Six of these hold a boat's deck on its two side rails; 36 are needed a year. Sizes are from the rail's axis, with inboard positive.

- Rail: aluminium pipe, 42.4 mm across. The foot's place along it is set at assembly.
- Deck edge: 50 x 50 x 3 mm box section along the rail, centred over it, with its underside 51.5 mm up. Its inboard wall has a 9 mm hole 76.5 mm up, which a key reaches through a 28 mm hole in the outboard wall.
- Below lies an air tube that must not be touched: a cylinder of 282 mm radius, its axis 30 mm inboard and 308.5 mm down.
- Load on each foot: 450 N down, and 1.6 kN along the rail when the motors push hardest.
- Salt spray; the deck must come off with hand tools.

The foot must grip a pipe, carry a box section and stay off the fabric below. One profile does all three, so I mill it from 16 mm 6061 flat bar and drill it from the edges.

A 4 mm slit and one M6 screw make the clamp. The screw's ear points outboard, where there is room, and its lower half is tapped, so no nut is needed. With 7 kN in the screw and friction of 0.15, two halves hold at least 2.1 kN along the rail, against 1.6.

Under the pipe the wall is only 5.3 mm, which leaves just under 1 mm to the tube. The deck edge rests on a flat seat. A 16 mm lug rises inboard of it and is tapped M8 right through, so the deck's screw goes in from inside the box section.

The part in CadQuery (millimetres):

```python
"""Deck foot. A slit clamp on the rail, with a seat and a lug for the deck's edge; the rail's axis is z, inboard is +x and up is +y."""

import math
import cadquery as cq

CLEAR = {3: 3.4, 4: 4.5, 5: 5.5, 6: 6.6, 8: 9, 10: 11}  # clearance holes
TUBE_R, TUBE_X, TUBE_Z = 280, 805, 700
CHAFE = 2
PIPE_D = 42.4
PIPE_R = PIPE_D / 2
TEE_R = 28
RAIL_X = 835
RAIL_OFF = TUBE_R + CHAFE + TEE_R  # from the tube's axis to the rail's: the frame's pipe tees, 28 in radius, rest on the tube's 2 mm wear layer
RAIL_Z = TUBE_Z + math.sqrt(RAIL_OFF**2 - (RAIL_X - TUBE_X) ** 2)
DECK_TOP = 1115
DECK_T = 5
DECK_BOX = 50
DECK_Z = DECK_TOP - DECK_T - DECK_BOX / 2  # middle of the edge frame
FOOT_T = 16
SLIT = 4


def bore(body, at, along, d, depth):
    """Takes a round hole out of the piece in hand."""
    return body.cut(cq.Workplane(obj=cq.Solid.makeCylinder(d / 2, depth, cq.Vector(*at), cq.Vector(*along))))


FOOT_SEAT = DECK_Z - DECK_BOX / 2 - RAIL_Z
FOOT_LUG, FOOT_EAR, FOOT_SCREW_X, FOOT_EAR_H = 16, 48, 36, 14
FOOT_IN, FOOT_OUT, FOOT_TOP = DECK_BOX / 2, DECK_BOX / 2 + FOOT_LUG, FOOT_SEAT + DECK_BOX - 10
FOOT_OUTLINE = [
    (-FOOT_EAR, -FOOT_EAR_H, 4), (-25, -FOOT_EAR_H, 6), (-14, 1.5 - TEE_R, 14), (20, 1.5 - TEE_R, 20), (FOOT_OUT, 10, 20), (FOOT_OUT, FOOT_TOP, 4), (FOOT_IN, FOOT_TOP, 2),
    (FOOT_IN, FOOT_SEAT - 9, 6), (FOOT_IN - 13, FOOT_SEAT - 9, 6), (FOOT_IN - 13, FOOT_SEAT, 2), (-20, FOOT_SEAT, 2), (-20, 22, 6), (-27, FOOT_EAR_H, 6), (-FOOT_EAR, FOOT_EAR_H, 4),
]

part = cq.Workplane("XY").polyline([(x, y) for x, y, r in FOOT_OUTLINE]).close().extrude(FOOT_T)
for x, y, r in FOOT_OUTLINE:
    part = part.edges(cq.selectors.NearestToPointSelector((x, y, FOOT_T / 2))).fillet(r)

part = part.cut(cq.Workplane("XY").circle(PIPE_R).extrude(FOOT_T))
part = part.cut(cq.Workplane("XY").center(-FOOT_EAR, 0).rect(2 * FOOT_EAR, SLIT).extrude(FOOT_T))
part = bore(part, (-FOOT_SCREW_X, 0, FOOT_T / 2), (0, 1, 0), CLEAR[6], FOOT_EAR_H)
part = bore(part, (-FOOT_SCREW_X, 0, FOOT_T / 2), (0, -1, 0), 6, FOOT_EAR_H)
part = bore(part, (FOOT_IN, DECK_Z - RAIL_Z, FOOT_T / 2), (1, 0, 0), 8, FOOT_LUG)

result = part
```
